The jaw of a line release on a fishing quadcopter: it holds a baited line in flight and lets it go on command. Take the pin's axis as origin, z up, with the jaw shut.

- Pin 2 mm; the cheeks of its acetal housing are 4.4 mm apart.
- The housing has a pocket for the jaw's tip, from x -7.2 to -5.2. Its roof is at z -2.2 over the tip and falls inward at 50°.
- The line hangs near x -3.2 and pulls with 15 N.
- A servo shaft at x -1.35, z 11 carries a 3 mm sleeve on a 6.5 mm crank. Shut, the sleeve is at x 4.3, z 7.8; the crank turns 108° to open, and the sleeve comes as near as 4.6 mm to the pin.
- Shut, the line must put no torque on the servo. Open, it must slide off by itself.
- Below the pin, stay within 8.3 mm radius.
- Salt water, sand. 5,000 a year.

With the sleeve at its shut position, the crank is square to a line from the pin through the sleeve. A slot along that line can push the sleeve only along the crank, so the servo feels no torque. The line's 15 N at 3.2 mm makes 48 N mm, or 5.4 N on the sleeve. The slot is 3.2 mm wide, and the same geometry turns the jaw by 72° as the crank makes its 108°.

The line lies in a throat 2.9 mm below the finger's tip. A 50° ramp joins the two. Turned by 72°, it slopes down by 22° and the line runs off.

The jaw is a flat acetal piece, 4 mm thick, which leaves 0.2 mm at each cheek and moulds in two plain halves. The shank beside the throat is 3.2 mm wide; with the pull 2.6 mm off its middle it sees about 7 MPa. The finger's outside is an arc of 8 mm radius.

The model, in build123d:

```python
"""Hook jaw. Flat, about its pin: the brief's z is y here. The line lies in the throat ahead of the pin, so its pull helps to open the jaw.

JAW_X and JAW_Z place the pin from the craft's origin; FINGER_ROOT, FINGER_TOP, TIP_X and TIP_Z count from there too.
"""

from math import radians, sin, tan
from build123d import *

PLAY = 0.2
HORN_R = 6.5
JAW_X, JAW_Z, JAW_T, JAW_HUB, JAW_LEAN, JAW_SWING = 20.5, 13.5, 4, 6, 29, 72
FINGER_ROOT, FINGER_TOP, FINGER_R, THROAT_R = 18.3, 8.3, 8, 0.9  # the throat that the line lies in, and the finger's outside about the pin
TIP_X, TIP_Z, TIP_LAND, TIP_RAMP = 13.5, 11.2, 0.5, 50  # the finger turns up on a ramp, which slopes down by 22 degrees when the jaw is open
DOWEL_D = 2
CRANK_SLEEVE = (3, 4.5)
CRANK_REACH = HORN_R / tan(radians(JAW_SWING / 2))
CRANK_CENTRES = HORN_R / sin(radians(JAW_SWING / 2))

tip, land, root, top, high = TIP_X - JAW_X, TIP_X + TIP_LAND - JAW_X, FINGER_ROOT - JAW_X, FINGER_TOP - JAW_Z, TIP_Z - JAW_Z
foot, chin = land + (high - top) / tan(radians(TIP_RAMP)), (tip, -(FINGER_R ** 2 - tip ** 2) ** 0.5)
nearest = CRANK_CENTRES - HORN_R
with BuildPart() as jaw:
    with BuildSketch() as plan:
        with BuildLine():
            Polyline((0, -FINGER_R), (JAW_HUB / 2 - 0.3, -0.7), (root, -0.7), (root, top), (foot, top), (land, high), (tip, high), chin)
            RadiusArc(chin, (0, -FINGER_R), -FINGER_R)
        make_face()
        for corner, radius in (((root, top), THROAT_R), ((foot, top), 1.5), ((0, -FINGER_R), 1)):
            fillet(plan.vertices().sort_by_distance((*corner, 0))[0], radius)
        Circle(JAW_HUB / 2)
        with PolarLocations(CRANK_REACH / 2 + 0.1, 1, 90 - JAW_LEAN):
            SlotCenterToCenter(CRANK_REACH + PLAY, JAW_HUB - PLAY)
        with PolarLocations((CRANK_REACH + nearest) / 2, 1, 90 - JAW_LEAN):
            SlotCenterToCenter(CRANK_REACH - nearest + 2 * PLAY, CRANK_SLEEVE[0] + PLAY, mode=Mode.SUBTRACT)
        Circle((DOWEL_D + PLAY) / 2, mode=Mode.SUBTRACT)
    extrude(amount=JAW_T / 2, both=True)

result = jaw.part
```
